- What it does: closes one end of a glass vacuum capacitor, carries 100 A RMS at 2 MHz and serves as the contact ferrule.
- Datum: the outermost face, z = 0; z runs toward the glass.
- Outside: a 50.8 mm ferrule, gripped by a collar from z = 13 to 38 with about 3,300 N in all.
- Inside: a copper shell with a 47.75 mm sleeve and a 45.8 mm nose. Its shoulder must be squared at z = 16, and it is brazed there at 730 °C.
- An M3 countersunk screw on the axis, head 5.5 mm, pulls the shell home.
- Glass: borosilicate rings between 54 and 62 mm diameter start at z = 52.5. They must wet 3 mm of both faces of this part.
- 1 bar outside, vacuum inside; baked at 400 °C.
- Quantity: 2,000 a year.

Carrying current and sealing to glass pull the wall two ways: stout at the ferrule, almost nothing at the edge. Oxygen-free copper suits vacuum, brazing and current. A cup is spun 2.5 mm thick, then turned inside and out.

The ferrule keeps a 1.5 mm wall. Its 47.8 mm bore gives the sleeve 0.025 mm of radial braze gap and ends at a ledge at z = 16, which squares the shell. The dome stays 2.5 mm thick to take the countersink.

Copper shrinks about 0.2 mm more than the glass on the seal's radius as it cools, so the edge must yield. The wall flares at 17° to 58.7 mm and thins to 0.05 mm at the rim, 0.2 mm where it enters the glass. The flare runs straight into the glass, so air thrust does not bend a corner there. Hoop stress is about 0.1 × 28.4 / 0.19 = 15 MPa.

The part in FreeCAD (millimetres):

```python
"""End cap."""

import FreeCAD as App
import Part
from FreeCAD import Vector
from math import cos, pi, radians, tan

SKIM = 0.2  # turned off the spun faces that fit
CAP_R, CAP_X = 25.4, 111
CAP_T, DOME_T, CAP_BORE_Z = 1.5, 2.5, 16  # the bore ends in a ledge that squares the shell
CAP_BORE_R = CAP_R - CAP_T
CROWN, KNUCKLE = (12.5, 0, 24), (CAP_R + SKIM, 7.5, 12)
FLARE_X, EDGE_X, FLARE_ANGLE, FLARE_BLEND = 68.5, 55.5, 17, 14
EDGE_T, EDGE_ANGLE, EDGE_L = 0.05, 2.5, 6  # the thin edge yields to the glass as it cools
FLARE_Z, CAP_L = CAP_X - FLARE_X, CAP_X - EDGE_X
FLARE_SLOPE, EDGE_SLOPE = tan(radians(FLARE_ANGLE)), tan(radians(FLARE_ANGLE + EDGE_ANGLE))
RIM_R = CAP_R + (FLARE_X - EDGE_X) * FLARE_SLOPE
FLARE = [(CAP_R, FLARE_Z, FLARE_BLEND), (RIM_R, CAP_L)]
FERRULE = [(CAP_R, 0), *FLARE]
FEATHER = [(CAP_BORE_R, CAP_BORE_Z), (CAP_BORE_R, FLARE_Z, FLARE_BLEND),
           (RIM_R - EDGE_T - EDGE_L * EDGE_SLOPE, CAP_L - EDGE_L, FLARE_BLEND), (RIM_R - EDGE_T, CAP_L)]
DRAW_HOLE = 3.2
DRAW_HEAD_D = 5.5
CUP = [(DRAW_HOLE / 2, 0), CROWN, KNUCKLE, *[(r + SKIM, *rest) for r, *rest in FLARE]]


def contour(corners):
    """Closed wire through (r, z) corners, rounded where a corner has a radius."""
    points = [Vector(c[0], 0, c[1]) for c in corners]
    arcs, ends = [], []
    for i, corner in enumerate(corners):
        p = points[i]
        if len(corner) < 3:
            arcs.append(None)
            ends.append((p, p))
            continue
        radius = corner[2]
        back = (points[i - 1] - p).normalize()
        ahead = (points[(i + 1) % len(points)] - p).normalize()
        half = (pi - back.getAngle(ahead)) / 2
        start = p + back * (radius * tan(half))
        end = p + ahead * (radius * tan(half))
        middle = p + (back + ahead).normalize() * (radius / cos(half) - radius)
        arcs.append(Part.Arc(start, middle, end).toShape())
        ends.append((start, end))
    edges = []
    for i, arc in enumerate(arcs):
        if arc:
            edges.append(arc)
        edges.append(Part.LineSegment(ends[i][1], ends[(i + 1) % len(ends)][0]).toShape())
    return Part.Wire(edges)


def inset(corners, thickness):
    """Corners of the parallel profile, to the left of the given one."""
    points = [Vector(c[0], 0, c[1]) for c in corners]
    normals = []
    for p, q in zip(points, points[1:]):
        d = (q - p).normalize()
        normals.append(Vector(-d.z, 0, d.x))
    moved = []
    for i, corner in enumerate(corners):
        a, b = normals[max(i - 1, 0)], normals[min(i, len(normals) - 1)]
        p = points[i] + (a + b) * (thickness / (1 + a.dot(b)))
        turns_left = a.x * b.z - a.z * b.x > 0
        radii = [r - thickness if turns_left else r + thickness for r in corner[2:]]
        moved.append((p.x, p.z, *radii))
    return moved


def revolve(corners):
    return Part.Face(contour(corners)).revolve(Vector(0, 0, 0), Vector(0, 0, 1), 360)


def wall(corners, thickness):
    """Even wall inside its profile."""
    return revolve([*corners, *reversed(inset(corners, thickness))])


def core(corners):
    """All that lies between a profile and the axis."""
    return revolve([(0, corners[0][1]), *corners, (0, corners[-1][1])])


cap = wall(CUP, DOME_T)
cap = cap.common(core(FERRULE))
cap = cap.cut(core(FEATHER))
# 90 degree countersink
cap = cap.cut(Part.makeCone(DRAW_HEAD_D / 2, 0, DRAW_HEAD_D / 2))

result = cap
Part.show(result)
```
